A patrol robot carries a steering motor above each corner wheel. This part keeps walls and posts off that motor, and there is one at each corner.

- It is welded to the flat outer side of a 25 mm square steel rail. Datum: the point on that face where the part's axis starts, at the rail's mid-height.
- The steering unit's nearest face lies 62 mm (rear) or 70 mm (front) from the datum toward the robot's middle, and spans 76 to 151 mm outward from the rail. The unit rises up to 50 mm with the wheel, which brings its 58 mm round housing level with the part; that lies 56 mm (rear) or 64 mm (front) from the datum.
- The shock absorber's nearest side lies 21 mm (rear) or 29 mm (front) from the datum toward the robot's middle, and spans 5 to 31 mm outward from the rail.
- Reach at least 100 mm outward, but no more than 130, or it would stand out past the tyre.
- Take a 400 N push at the tip, along the robot's length.
- Posts and door frames should slide off, not catch.
- Outdoor use; it must not hold water.
- 400 a year.

The part is a short cantilever that must deflect things, so I use one piece of 20 × 20 × 2 square tube with a single bend. It runs 45 mm straight out from the rail, turns 35 degrees toward the robot's middle, and ends in 35 mm of straight. The swept end lets a post slide past, where a straight stub would hook it. The tip reaches about 114 mm out and still clears the steering motor by at least 20 mm, and the steering housing by 16 mm with the wheel fully up. The straight run passes the shock absorber with 11 mm to spare.

The guard does not keep a wall alongside off the motor: the motor's outer side lies at 151 mm, 37 mm beyond the tip, and moves out to 155 mm on a loaded robot. No guard within the 130 mm limit can do it: even at 130 mm the tip would stop 21 mm short, or 25 mm on a loaded robot. The two needs conflict, so the lead engineer has to choose before the part is made:

- Raise the limit to 158 mm. The straight run then grows from 45 to 87 mm, and the tip reaches 156 mm, or 158 mm with its plug. The root sees 400 N × 150 mm = 60 N m and 83 MPa, which S235 still bears. The gaps given above still hold, and the robot stays just within its allowed width of 660 mm.
- Keep the limit, and accept that a wall alongside touches the motor.

I ask for the first, because the motor itself already stands out past the tyre. Until that is settled, the run stays at 45 mm and the guard misses this need.

At the root, 400 N × 108 mm = 43 N m on a section modulus of 725 mm³, rounded corners allowed for, gives 60 MPa, so mild steel S235 is enough, and it welds easily to the rail. The bend's radius is 60 mm on the centre line, three times the tube's width, which keeps the walls from buckling. The end is left square and open for a standard 20 mm tube plug.

The part in FreeCAD (millimetres):

```python
"""Guard tube."""

import math

import FreeCAD as App
import Part
from FreeCAD import Vector

TUBE_R = 3
GUARD = 20
GUARD_WALL = 2
GUARD_RUN, GUARD_R, GUARD_BEND, GUARD_END = 45, 60, 35, 35


def rounded_rectangle(w, h, r):
    x, z = w / 2, h / 2
    m = r * (1 - math.sqrt(0.5))

    def line(a, b):
        return Part.LineSegment(Vector(a[0], 0, a[1]), Vector(b[0], 0, b[1])).toShape()

    def arc(a, b, c):
        return Part.Arc(Vector(a[0], 0, a[1]), Vector(b[0], 0, b[1]), Vector(c[0], 0, c[1])).toShape()

    return Part.Face(Part.Wire([
        line((-x + r, -z), (x - r, -z)),
        arc((x - r, -z), (x - m, -z + m), (x, -z + r)),
        line((x, -z + r), (x, z - r)),
        arc((x, z - r), (x - m, z - m), (x - r, z)),
        line((x - r, z), (-x + r, z)),
        arc((-x + r, z), (-x + m, z - m), (-x, z - r)),
        line((-x, z - r), (-x, -z + r)),
        arc((-x, -z + r), (-x + m, -z + m), (-x + r, -z)),
    ]))


def box_section(w, h, wall, r):
    outer = rounded_rectangle(w, h, r)
    inner = rounded_rectangle(w - 2 * wall, h - 2 * wall, max(r - wall, 0.5))
    return outer.cut(inner).Faces[0]


section = box_section(GUARD, GUARD, GUARD_WALL, TUBE_R)
run = section.extrude(Vector(0, GUARD_RUN, 0))

bend_start = section.translated(Vector(0, GUARD_RUN, 0))
bend_centre = Vector(-GUARD_R, GUARD_RUN, 0)
bend = bend_start.revolve(bend_centre, Vector(0, 0, 1), GUARD_BEND)

bend_end = bend_start.rotated(bend_centre, Vector(0, 0, 1), GUARD_BEND)
direction = App.Rotation(Vector(0, 0, 1), GUARD_BEND).multVec(Vector(0, 1, 0))
end = bend_end.extrude(direction * GUARD_END)

result = run.multiFuse([bend, end]).removeSplitter()
Part.show(result)
```
